Cars drive on to a lift over a ramp that slopes at 11.5 degrees. Design its lowest section, the one that meets the floor.

- Its upper edge joins a section 24 mm deep and 492 mm wide, 595.5 mm down the slope. The joint carries bending over the full width.
- The top surface continues the slope and ends 826 mm down it. The slope's start is 172 mm above the floor.
- Low cars and trolley wheels must roll on, so the front edge may stand no more than 10 mm high.
- A 12 kN wheel, spread over 250 mm of width, may stand anywhere. The ramp is supported at its two ends.
- Tyres are wet and salty and must grip.
- The ramp is lifted by hand; keep this section light.
- 2,000 pieces a year.

The section is 230.5 mm long down the slope and has to thin out towards the floor, so I extrude the taper itself in 6061-T6 and saw it to 492 mm. Depth falls from 24 mm at the joint to 7.5 mm at the front edge. The last 30 mm of the underside is angled to lie flat on the floor. The final 25 mm is solid, since wheels strike it first.

Behind that the section is hollow, with 4 mm skins and four 4 mm webs, 60, 97, 134 and 171 mm from the joint. Where the hollow begins, 25 mm from the joint, the bending moment under a wheel alone stresses it to about 120 MPa. But the hollows run across the ramp, so the wheel's shear also bends each skin between the webs. With only two webs, 72 and 134 mm from the joint, and the wheel over the second, 10.6 kN would cross a last hollow 69.5 mm long, and the skins there would see about 255 MPa; the unwelded alloy yields at 240 MPa. Four webs leave no hollow longer than 33 mm. With the wheel over a web, the worst is then the first hollow, loaded at the first web: 88 MPa from the moment and 88 MPa from the shear make 176 MPa. Even a wheel that bore on a single line between two webs would stay below 200 MPa. The two extra webs add 0.1 kg.

At the joint, welding cuts the yield to roughly 115 MPa. Plain 4 mm skins would see about 118 MPa there. Lips 9 mm thick bring that down to 84 MPa, and the weld's bevel is extruded on them. Four ribs, 2 mm high and 50.5 mm apart, give the tyres grip.

The part in FreeCAD (millimetres):

```python
"""Ramp toe. Its last 30 mm lie flat on the floor.
The origin is on the tread at the joint, 595.5 mm down the slope; x runs on down the slope, and y points up, square to the tread."""

from math import cos, radians, tan

import FreeCAD as App
import Part
from FreeCAD import Vector

BASE_T = 10
BEAM_H = 150
BEAM_TOP = BASE_T + BEAM_H
END_T = 12
DECK_Z = BEAM_TOP + END_T  # height of the slope's start above the floor
RAMP_ANGLE = 11.5
RAMP_L = 826
RAMP_W = 492
PLANK_T = 24
SKIN = 4
WELD_EDGE = 25
WELD_LIP = 9
WELD_ROOT, WELD_BEVEL = 2, 30
HEAD_END = 141
RIB_PITCH = 50.5
PLANKS = 3
PLANK_W = 3 * RIB_PITCH
TOE_START = HEAD_END + PLANKS * PLANK_W

ACROSS = Vector(0, 0, RAMP_W)


def make_face(points):
    """A flat face on the ramp's side, at z = -RAMP_W / 2."""
    corners = [Vector(x, y, -RAMP_W / 2) for x, y in points]
    return Part.Face(Part.makePolygon(corners + corners[:1]))


def make_extrusion(outline, webs, seams, ribs):
    """A hollow aluminium section with its tread at y = 0, sawn to the ramp's width; webs are (x, width).
    At a seam two bevelled lips are welded through, and stay thick as far as the weld softens them; the upper bead stands as a rib."""
    vee = WELD_LIP - WELD_ROOT
    mouth = vee * tan(radians(WELD_BEVEL))

    section = make_face(outline)
    cells = section.makeOffset2D(-SKIN).extrude(ACROSS)
    for x, width in webs + [(x, 2 * WELD_EDGE) for x in seams]:
        cells = cells.cut(
            Part.makeBox(width, 2 * PLANK_T, RAMP_W, Vector(x - width / 2, -PLANK_T, -RAMP_W / 2))
        )

    plank = section.extrude(ACROSS).cut(cells)

    for x in seams:
        half = WELD_EDGE - WELD_LIP
        plank = plank.cut(
            Part.makeBox(
                2 * half,
                PLANK_T - 2 * WELD_LIP,
                RAMP_W,
                Vector(x - half, WELD_LIP - PLANK_T, -RAMP_W / 2),
            )
        )
        for y, root in ((0, -vee), (-PLANK_T, vee - PLANK_T)):
            plank = plank.cut(
                make_face([(x - mouth, y), (x, root), (x + mouth, y)]).extrude(ACROSS)
            )

    top = 2.5 - 2 / tan(radians(65))
    rib = make_face([(-2.5, 0), (2.5, 0), (top, 2), (-top, 2)]).extrude(ACROSS)
    for k in range(ribs):
        plank = plank.fuse(rib.translated(Vector((k + 1) * RIB_PITCH, 0, 0)))
    return plank.removeSplitter()


length, slope = RAMP_L - TOE_START, tan(radians(RAMP_ANGLE))
tip = RAMP_L * slope - DECK_Z / cos(radians(RAMP_ANGLE))
outline = [(0, 0), (0, -PLANK_T), (length - 30, tip - 30 * slope), (length, tip), (length, 0)]

webs = [(x, SKIN) for x in (60, 97, 134, 171)]  # close together, since a wheel's shear bends the skins between them

result = make_extrusion(outline, webs + [(length, 50)], [0], 4)
Part.show(result)
```
